A robot's turning fork stands on a 12 mm steel plate that sticks out from a lifting beam. Two of these parts stiffen the plate from below.

- Datum: the fork's turning axis (x = 0) and the plate's underside (z = 0).
- The beam's face is at x = 385 mm and reaches from z = 0 to -60. An 8 mm heel plate, screwed to it, lies between beam and part.
- The parts stand 138 mm to each side of the middle and join the plate to the steel heels.
- Fork and tote weigh 0.8 kN together, centred on the axis. Taking a tote in from the side adds a sideways tilting moment of 0.12 kN m.
- Nothing may hang below z = -60.
- A cable bundle runs along one part's outer side and needs fixing points for 3.6 mm ties, no more than 120 mm apart.
- Make 600 a year.

This is a cantilever, so its depth should follow the moment. Each rib carries 0.4 kN of weight, and the tilt adds 0.12 / 0.276 = 0.43 kN to one of them. That makes 0.83 x 377 = 313 N m at the heel.

I cut it from 8 mm S235, the same weldable steel as its neighbours. It is 57 mm deep from the heel to x = 250, just inside the 60 mm of room below the plate, and then tapers to 14 mm beyond the turning axis. Without any help from the plate above, the stress at the heel is 313,000 / (8 x 57² / 6) = 72 MPa. At x = 100 the rib is 35 mm deep and sees about 51 MPa.

Three 8 mm holes at x = 70, 185 and 300 take the cable ties, 115 mm apart. They lie 17 mm below the plate, clear of its weld. The rib is laser-cut with its holes in one go and coated with the finished support.

The part in CadQuery (millimetres):

```python
"""Support rib."""

import cadquery as cq


def grid(us, vs):
    return [(u, v) for v in vs for u in us]


CHEEK = (385, 525, -183, 138)
BEAM_H = 60
RIB_T = 8
RIB_TIES = grid((70, 185, 300), (-17,))
RIB_TIE_HOLE = 8

end = CHEEK[0] - RIB_T
rib = (
    cq.Workplane("XZ")
    .polyline([(-40, 0), (end, 0), (end, 3 - BEAM_H), (250, 3 - BEAM_H), (-40, -14)])
    .close()
    .extrude(RIB_T / 2, both=True)
    .edges("|Y")
    .fillet(2)
)
ties = (
    cq.Workplane("XZ")
    .pushPoints(RIB_TIES)
    .circle(RIB_TIE_HOLE / 2)
    .extrude(RIB_T, both=True)
)

result = rib.cut(ties)
```
